- Load surface of a 100 kg delivery robot. It comes off for battery changes while the mast stays on. 300 a year.
- Datum: centre of the outline; x forward, mm. Skirts below are 720 x 480, corners R35.
- It lies on level tubes, 30 wide: rails at y ±105, cross tubes at x −325, −250 and 220, side arms out to y ±218 at x −250, −115, 20, 155 and 290. The largest open bay is 180 x 440.
- M3 threads below at (77, ±231), (−312, ±231), (−351, ±195), (−331, ±20), (155, ±184), (305, ±231), (266, ±70).
- At the front edge: the mast's foot, 46 deep and 180 wide, and antenna mounts 20 deep, out to y ±107.
- Load: 100 kg in a 300 square crate. Crates slide on and off, and hands rub along the edge.

The tubes do the carrying, so the sheet only has to bridge the gaps. Over the 180 mm bay, 981 N spread on 300 x 300 mm bends a 2.5 mm sheet of S235 with about 42 MPa and by half a millimetre. The deck weighs 6.6 kg.

Crates must slide, so all fourteen screws are sunk. An M3 countersink of 6.8 mm goes 1.7 mm deep and leaves 0.8 mm of steel under the head.

To come off with the mast in place, the deck has a stepped notch that is open to the front: 183 mm wide and 47.5 mm deep round the foot, 217 mm wide and 21.5 mm deep round the antenna mounts. That is 1.5 mm of air all round.

The blank is laser-cut to the skirts' outline and drilled. A router then breaks both edges by 0.4 mm, notch included, because hands meet them at every loading. Powder coat finishes it.

The notch has four outward corners, at (360, ±108.5) and (338.5, ±91.5). The chamfer doesn't round them in plan, and left square they could cut a hand that rubs along the front edge or lifts the deck off. So the laser's outline rounds them to R3.

The model, in FreeCAD:

```python
"""Deck."""

import FreeCAD as App
import Part
from FreeCAD import Vector

LENGTH, WIDTH, CORNER_R = 720, 480, 35
DECK_T = 2.5
DECK_BREAK = 0.4  # chamfer on both of the deck's edges, where hands load it
SCREW_INSET = 9
FRONT, SIDE = LENGTH / 2, WIDTH / 2
EDGE_X, EDGE_Y = FRONT - SCREW_INSET, SIDE - SCREW_INSET
OUTRIGGER_X = range(-250, 291, 135)
FOOT_W = 180
FOOT_D = 46
FOOT_GAP = 1.5
ANTENNA_X = 348
ANTENNA_Y = 99
ANTENNA_TAB = 8
CLEAR = {3: 3.4, 4: 4.5, 5: 5.5, 6: 6.6, 8: 9}  # clearance holes
SINK_D = {3: 6.8, 4: 9}  # for ISO 10642
SIDES = (1, -1)  # left, right


def paired(*spots):
    """Each (x, y) on the left, then on the right."""
    return [(x, s * y) for x, y in spots for s in SIDES]


DECK_TO_SKIRT = paired((77, EDGE_Y), (-312, EDGE_Y), (-EDGE_X, 195))
DECK_TO_CROSS = paired((-331, 20))
DECK_TO_OUTRIGGER = paired((OUTRIGGER_X[3], 184))
DECK_TO_CEILING = paired((305, EDGE_Y))
DECK_TO_PLATE = paired((266, 70))
DECK_BOLTS = DECK_TO_SKIRT + DECK_TO_CROSS + DECK_TO_OUTRIGGER + DECK_TO_CEILING + DECK_TO_PLATE


def upright(edge):
    return edge.BoundBox.ZLength > DECK_T / 2


def make_notch(depth, half_width):
    """A box cut into the deck's front edge, through its thickness."""
    return Part.makeBox(2 * depth, 2 * half_width, 3 * DECK_T, Vector(FRONT - depth, -half_width, -2 * DECK_T))


def make_screw_hole(x, y):
    """A countersunk M3 hole, down from the deck's top."""
    top, down = Vector(x, y, 0), Vector(0, 0, -1)
    sink_r = SINK_D[3] / 2
    hole = Part.makeCylinder(CLEAR[3] / 2, 2 * DECK_T, top, down)
    return hole.fuse(Part.makeCone(sink_r, 0, sink_r, top, down))  # 90 degrees


def make_deck():
    deck = Part.makeBox(LENGTH, WIDTH, DECK_T, Vector(-FRONT, -SIDE, -DECK_T))
    deck = deck.makeFillet(CORNER_R, [e for e in deck.Edges if upright(e)])

    # notched round the mast's foot and the antenna tabs, so the deck lifts off by itself
    deck = deck.cut(make_notch(FOOT_D + FOOT_GAP, FOOT_W / 2 + FOOT_GAP))
    tab_y = ANTENNA_Y + ANTENNA_TAB + FOOT_GAP
    deck = deck.cut(make_notch(FRONT - ANTENNA_X + ANTENNA_TAB + FOOT_GAP, tab_y)).removeSplitter()

    # the notch's corners, inward and outward, where hands rub and lift
    corners = [e for e in deck.Edges
               if upright(e) and e.CenterOfMass.x > 0 and abs(e.CenterOfMass.y) < tab_y + 1]
    deck = deck.makeFillet(3, corners)

    deck = deck.makeChamfer(DECK_BREAK, [e for e in deck.Edges if not upright(e)])

    for x, y in DECK_BOLTS:
        deck = deck.cut(make_screw_hole(x, y))
    return deck


result = make_deck()
Part.show(result)
```
